We need the middle gear of a three-gear train in a printer's paper feed, 300,000 a year. It carries motion from a steel pinion to a plastic output gear, both ways, quietly, in air up to 40 °C. The plate that carries it is the end of a stepper motor, whose coils run 57 K hotter than the air.

All teeth are module 0.375, 20 degrees. The pinion has 14 teeth, shifted outward by 0.2 module, with its axis 10.2 mm from yours. The output gear, of acetal, has 90 teeth, at 24.375 mm. Both have already been thinned for running clearance. All teeth are greased.

Heights are from the plate below. Your gear turns on a fixed, greased steel pin of 2.63 mm and rests on its 4.2 mm collar at 0.7 mm. The pin is straight up to 6.1 mm. The printer's wall takes the pin's tip and keeps your gear on, without a clip. A bearing flange, 7.2 mm across and centred on the pinion's axis, rises to 0.6 mm under your teeth. The output gear's teeth span 0.9 to 5.9 mm.

Tooth force is 13 N running and 19 N in a jam, at 66 rpm.

The distances fix the tooth count. With no shift, 24.375 mm at module 0.375 leaves 130 - 90 = 40 teeth, and 10.2 mm fits the shifted pinion.

Every tooth is bent one way by the pinion and the other way by the output gear, so these teeth keep their full thickness. The face is 5 mm. A jam gives about 19 / (5 x 0.375 x 0.35) = 29 MPa, and running about 20. Moulded acetal takes the jam: even at the coils' 40 + 57 = 97 °C, which the gear doesn't reach, its strength is about 35 MPa. Running is a matter of fatigue, as each turn bends every tooth both ways: acetal bears about 30 MPa for a million such bends at room temperature, but less when warm. The 20 MPa must therefore still be proved by a run over the printer's life, on a warm motor. Acetal runs quietly against steel and needs no bearing of its own. Against the output gear, acetal on acetal, it relies on the grease: dry, the pair would squeak and wear. The roots are rounded and 1.4 modules deep, which leaves 0.15 mm beyond the output gear's tips for growth when warm.

A solid 5 mm disc would sink in the mould, so a 1.4 mm web joins rim and hub. The bore is 2.7 mm, for 0.07 mm of play. The 5.2 mm hub stands 0.2 mm proud at both ends, so only the hub rubs on the collar, and the teeth pass 0.3 mm above the bearing flange.

CAD program (CadQuery, mm):

```python
"""Idler. The teeth stand on z = 0, which is 0.9 mm above the plate."""

import math
import cadquery as cq

LEAD_IN = 0.3
FILLET = 0.3  # inside corners of the mouldings
MODULE, PRESSURE_ANGLE = 0.375, 20
FLANK_DEPTH = 1.0  # modules
ACETAL_ROOT_DEPTH = 1.4  # modules, as deep as ISO 53 profile D: a full round that blends into the flanks and clears the warm tips
IDLER_TEETH = 40
GEAR_BORE, GEAR_HUB_D = 2.7, 5.2
GEAR_FACE, GEAR_WEB, GEAR_HUB_PROUD, RECESS_SLOPE = 5.0, 1.4, 0.2, 0.1  # heights, and the recess walls' draft on the radius
IDLER_RECESS_D = 10.5


def polar(radius, angle):
    a = math.radians(angle)
    return (radius * math.cos(a), radius * math.sin(a))


def turned(points):
    """A section of (radius, height) points, revolved about Z."""
    return cq.Workplane("XZ").polyline(points).close().revolve(360, (0, 0, 0), (0, 1, 0))


def gear_outline(teeth, root_depth):
    """Involute spur teeth with round roots; one tooth points along +X."""
    alpha = math.radians(PRESSURE_ANGLE)
    pitch_r = MODULE * teeth / 2
    base_r = pitch_r * math.cos(alpha)
    tip_r, foot_r, root_r = (pitch_r + MODULE * k for k in (1, -FLANK_DEPTH, -root_depth))
    thickness = MODULE * math.pi / 2

    def half_angle(r):
        roll = math.acos(min(base_r / r, 1))
        return math.degrees(thickness / (2 * pitch_r) + math.tan(alpha) - alpha - math.tan(roll) + roll)

    step = 360 / teeth
    mid_r = (foot_r + tip_r) / 2
    foot, mid, tip = (half_angle(r) for r in (foot_r, mid_r, tip_r))
    outline = cq.Workplane("XY").moveTo(*polar(foot_r, -foot))
    for a in (k * step for k in range(teeth)):
        outline = (
            outline.threePointArc(polar(mid_r, a - mid), polar(tip_r, a - tip))
            .threePointArc(polar(tip_r, a), polar(tip_r, a + tip))
            .threePointArc(polar(mid_r, a + mid), polar(foot_r, a + foot))
            .threePointArc(polar(root_r, a + step / 2), polar(foot_r, a + step - foot))
        )
    return outline.close()


RECESS_DEPTH = (GEAR_FACE - GEAR_WEB) / 2

rim, hub = IDLER_RECESS_D / 2, GEAR_HUB_D / 2
gear = gear_outline(IDLER_TEETH, ACETAL_ROOT_DEPTH).extrude(GEAR_FACE)
for face, way in ((0, 1), (GEAR_FACE, -1)):
    floor, end = face + way * RECESS_DEPTH, face - way * GEAR_HUB_PROUD
    gear = gear.cut(turned([(0, face), (rim, face), (rim - RECESS_SLOPE, floor), (0, floor)]))
    gear = gear.union(turned([(0, floor), (hub + RECESS_SLOPE, floor), (hub, end), (0, end)]))

# the corners where the recess walls meet the web
gear = (
    gear.edges("%CIRCLE")
    .filter(lambda e: RECESS_DEPTH - 0.01 < e.Center().z < GEAR_FACE - RECESS_DEPTH + 0.01)
    .fillet(FILLET)
)

result = gear.faces("<Z").workplane().cskHole(GEAR_BORE, GEAR_BORE + 2 * LEAD_IN, 90)
```
